Cotton candy turns on a stick while an arm presses it against a fixed blade, which creases the floss into petals. Please design that blade.

It bolts flat against a steel bracket by two M4 holes 22 mm apart. From the first hole the blade runs past the second and slopes down at 25 degrees. The chamber's roof is 26 mm above the first hole. The blade should reach at least 140 mm beyond the first hole, and its edge meets the candy from above.

The spindle gives 0.15 N m at most. On candy of 90 mm radius that drags the blade sideways with 1.7 N, at worst at its tip. It touches food, stands in warm sugary air and is wiped daily. 300 a year.

Floss must not cling or tear, and the blade touches food, so I choose acetal: smooth, washable and easy to rout from 4 mm sheet without a tool of its own.

The blade is 160 x 36 mm. It reaches 148 mm past the first hole and only 12 mm behind it, which keeps the upper rear corner below the roof at the 25 degree slope.

The sideways drag bends it across its thin direction. From the second screw to the tip is 126 mm, and the screw's hole leaves 31.2 mm of the width there, so the stress is 1.7 x 126 / 83 = 2.6 MPa, and the tip moves about 2 mm. That is harmless to soft floss.

The lower corner at the tip has a 28 mm radius, so that the blade enters the candy without a point. The other corners have 3 mm. Two 4.8 mm holes take the M4 screws with room to line up.

CAD program (OpenSCAD, mm):

```openscad
// Shaper blade.

$fn = 192;

TAPPING_CLEAR = 4.8;
BLADE_L = 160;
BLADE_W = 36;
BLADE_T = 4;
BLADE_FIX = [[0, 0], [22, 0]];

CORNER_R = 3;
NOSE_R = 28;
eps = 0.01;

// Points of a quarter arc about c, counterclockwise from angle start.
function quarter(c, r, start) =
    let (steps = $fn / 4)
    [for (k = [0 : steps]) c + r * [cos(start + 90 * k / steps), sin(start + 90 * k / steps)]];

module outline() {
    left = -12;
    right = BLADE_L - 12;
    bottom = -BLADE_W / 2;
    top = BLADE_W / 2;

    polygon(concat(
        quarter([left + CORNER_R, bottom + CORNER_R], CORNER_R, 180),
        quarter([right - NOSE_R, bottom + NOSE_R], NOSE_R, 270),
        quarter([right - CORNER_R, top - CORNER_R], CORNER_R, 0),
        quarter([left + CORNER_R, top - CORNER_R], CORNER_R, 90)
    ));
}

module blade() {
    difference() {
        linear_extrude(BLADE_T) outline();
        for (p = BLADE_FIX)
            translate([p[0], p[1], -eps])
                cylinder(d = TAPPING_CLEAR, h = BLADE_T + 2 * eps);
    }
}

blade();
```
